In the water tank of a small mist maker, a felt wick 7 mm across must stand upright and be pressed against a disc above it. This part guides the wick and carries the spring under it. Heights are from a shelf in the tank's lid, which has a 10 mm hole inside a 14.5 mm recess. The wick's foot is 13.7 mm below the shelf, and the spring under it is 6.5 mm across and 2.9 mm long as fitted. The tank's floor lies 13.4 mm down, with a sump at least 12.4 mm across that ends 17.9 mm down. A rubber bung closes the recess from 1.2 mm above the shelf. Water must reach the wick until the tank is nearly empty, and owners change the wick from above. It stands in water all its life; 100,000 a year.

Always wet and lightly loaded, the part suits polypropylene, which takes up almost no water. It is a plain moulded tube, 9.8 mm outside, with a 13 mm flange that rests on the shelf. The bung sits 0.2 mm above the flange and keeps the tube from rising, so no other fastening is needed and all of it lifts out.

The bore is 7.7 mm at the top and tapers to about 7.3 mm, loose enough for a swollen wick and close enough to keep it upright. A floor 0.9 mm thick carries the spring and ends 0.4 mm above the sump's floor.

Water enters through a 4 mm hole in that floor and through two slots that run from the foot to 3 mm above the wick's end. The slots' edges lean by 3.5 degrees, because the mould's halves shut on each other there.

The part in CadQuery (millimetres):

```python
"""Wick tube. The shelf in the tank's lid is at z = 47.7 (TUBE_SEAT_Z), and +z is up."""

import math
import cadquery as cq

DRAFT = 0.7  # ribs, bosses and bores
SHUT_DRAFT = 3.5  # edges along which the mould's halves shut on each other
WICK_D, WICK_FOOT_Z, TUBE_FOOT_Z, TUBE_SEAT_Z = 7, 34, 30.2, 47.7


def lean(height, angle=DRAFT):
    return height * math.tan(math.radians(angle))


TUBE_D = WICK_D + 2.8
TUBE_FLANGE_D = WICK_D + 6
WICK_SPRING_Z = TUBE_FOOT_Z + 0.9


def tube_slot():
    """Lets the water in at the wick's foot."""
    root, tip = TUBE_FOOT_Z - 1, WICK_FOOT_Z + 3
    return (
        cq.Workplane("XY", origin=(0, 0, root))
        .rect(2 * TUBE_D, 2.3)
        .extrude(tip - root, taper=SHUT_DRAFT)
    )


r, rim, bore_r, narrow = TUBE_D / 2, TUBE_FLANGE_D / 2, WICK_D / 2 + 0.35, lean(TUBE_SEAT_Z - TUBE_FOOT_Z)
tube = (
    cq.Workplane("XZ")
    .polyline([
        (2, TUBE_FOOT_Z), (r - narrow, TUBE_FOOT_Z), (r, TUBE_SEAT_Z), (rim, TUBE_SEAT_Z), (rim, TUBE_SEAT_Z + 1),
        (bore_r + 0.5, TUBE_SEAT_Z + 1), (bore_r, TUBE_SEAT_Z + 0.5), (bore_r - narrow, WICK_SPRING_Z), (2, WICK_SPRING_Z),
    ])
    .close()
    .revolve(360, (0, 0, 0), (0, 1, 0))
    .cut(tube_slot())
)

result = tube
```
